This part joins the upper arm of a tabletop robot to the fixed half of its elbow, whose axis is vertical; all positions are from that axis and the arm's middle plane. The upper arm is a 25 × 50 × 3 mm aluminium tube whose square end stops 51 mm behind the axis, with its centre line 25.4 mm to the side, and the elbow offers two ring tails, each 25.4 mm wide and 10.5 mm high, centred 14.75 mm above and below the plane and ending 42 mm behind the axis, each with an M5 thread on the tube's centre line and a 4 mm dowel hole 8 mm farther out. The part also holds a vertical 3 mm pin, 46 mm behind the axis on the tube's centre line, that reaches 40 mm below the plane; it carries about 9 N m from the weight of elbow and forearm, taken 80 mm behind the axis, and 6 N m of motor torque, indoors, and two are needed a year.

The block has to line up two separate rings and still come off the tube, so I mill it in one piece from 6061-T6. A 10 mm thick head closes the tube's end. Two notches, 1 mm deep and 10.6 mm high, take the ring tails, and a pressed 4 mm dowel beside each M5 screw brings the rings into line.

Behind the head, a 7 mm spigot fills the tube's bore with 0.15 mm of play. Two cheeks, 34 mm high and 4.4 mm thick, run on to 51 mm. The 10 mm gap between them lets the 8.5 mm heads of the ring screws pass to their seats.

Eight M4 screws through the tube's sides hold the cheeks, in rows 25 mm apart. The 9 N m of weight makes 360 N over that distance, or 90 N on each of four screws. The pin is pressed into the underside. Two blind 3 mm holes on top are spare.

The part in CadQuery (millimetres):

```python
"""Elbow block."""

import cadquery as cq

CLEARANCE = {1.6: 1.8, 2: 2.4, 2.5: 2.9, 3: 3.4, 4: 4.5, 5: 5.5, 6: 6.4}
PRESS = 0.02
BOTH = (1, -1)
PLATE_T = 6
MOUNT_X = -51
MOUNT_Y = -25.4
PLATE_Z = 9.5
RING_Z = 20
TAIL_X = -42
RING_SCREW_Z = (PLATE_Z + RING_Z) / 2
MOUNT_W, MOUNT_T = 30, 10
ELBOW_PIN = (4, 12)
RING_PIN_Y = MOUNT_Y - 8
RING_PIN_DEPTH = 6
PLUG_L, PLUG_SPIGOT_L, PLUG_GAP, PLUG_CHEEK_H, PLUG_PLAY, PLUG_CORNER = 51, 7, 10, 34, 0.15, 1  # the play is taken off the tube's bore as measured
TUBE_W = 25
TUBE_H = 50
TUBE_WALL = 3
UPPER_ARM_L = 354
POT_ARM_Z = (-40, -35)
POT_ARM_PIN = (3, 20)
MOUNT_HOLE = (3, 5)
MOUNT_HOLE_PITCH = 14
RING_SCREW = (5, 25)
PLUG_SCREW_D = 4


def pin_hole(wp, d, depth, lead_in=0.3):
    """Press-fit holes with a 45 degree lead-in."""
    return wp.cskHole(d - PRESS, d - PRESS + 2 * lead_in, 90, depth)


# The block that takes both rings' tails in two notches
mount = cq.Workplane(origin=(MOUNT_X, MOUNT_Y, 0)).box(MOUNT_T, MOUNT_W, TUBE_H, centered=(False, True, True))
notches = (
    cq.Workplane("YZ", origin=(TAIL_X, MOUNT_Y, 0))
    .pushPoints([(0, side * RING_SCREW_Z) for side in BOTH])
    .rect(MOUNT_W, RING_Z - PLATE_Z + 0.1)
    .extrude(-TAIL_X)
)
mount = mount.cut(notches)

# the vertical 3 mm pin in its underside
pin_x = MOUNT_X + MOUNT_T / 2
mount = pin_hole(
    mount.faces("<Z").workplane(origin=(pin_x, MOUNT_Y, -TUBE_H / 2)),
    POT_ARM_PIN[0],
    POT_ARM_Z[0] + POT_ARM_PIN[1] + TUBE_H / 2 + 0.5,
)

# spare holes
mount = (
    mount.faces(">Z")
    .workplane(origin=(pin_x, MOUNT_Y, TUBE_H / 2))
    .pushPoints([(0, side * MOUNT_HOLE_PITCH / 2) for side in BOTH])
    .hole(*MOUNT_HOLE)
)

# the plug in the tube
inside = TUBE_W - 2 * TUBE_WALL - PLUG_PLAY
spigot = (
    cq.Workplane(origin=(MOUNT_X - PLUG_SPIGOT_L, MOUNT_Y, 0))
    .box(PLUG_SPIGOT_L, inside, TUBE_H - 2 * TUBE_WALL - PLUG_PLAY, centered=(False, True, True))
    .edges("|X")
    .fillet(PLUG_CORNER)
)
cheeks = cq.Workplane(origin=(MOUNT_X - PLUG_L, MOUNT_Y, 0)).box(
    PLUG_L, inside, PLUG_CHEEK_H, centered=(False, True, True)
)
gap = (
    cq.Workplane(origin=(MOUNT_X - PLUG_SPIGOT_L - PLUG_L / 2, MOUNT_Y, 0))
    .box(PLUG_L, PLUG_GAP, TUBE_H)
    .edges("|Z")
    .fillet(3.5)
)
mount = mount.union(spigot).union(cheeks).cut(gap)

# ring screws, with room for their heads
mount = (
    mount.copyWorkplane(cq.Workplane("ZY", origin=(MOUNT_X - PLATE_T - 6, MOUNT_Y, 0)))
    .pushPoints([(side * RING_SCREW_Z, 0) for side in BOTH])
    .cboreHole(CLEARANCE[RING_SCREW[0]], 9, 6, RING_SCREW[1] + 6)
)

# ring pins
mount = pin_hole(
    mount.copyWorkplane(cq.Workplane("YZ", origin=(TAIL_X, RING_PIN_Y, 0)))
    .pushPoints([(0, side * RING_SCREW_Z) for side in BOTH]),
    ELBOW_PIN[0],
    ELBOW_PIN[1] - RING_PIN_DEPTH + 1.5,
)

# threads for the screws in both sides of the tube
plug_screws = (
    cq.Workplane("XZ", origin=(-UPPER_ARM_L, MOUNT_Y, 0))
    .pushPoints([(x, side * 12.5) for x in (258, 283) for side in BOTH])
    .circle(PLUG_SCREW_D / 2)
    .extrude(TUBE_W / 2, both=True)
)
mount = mount.cut(plug_screws)

result = mount
```
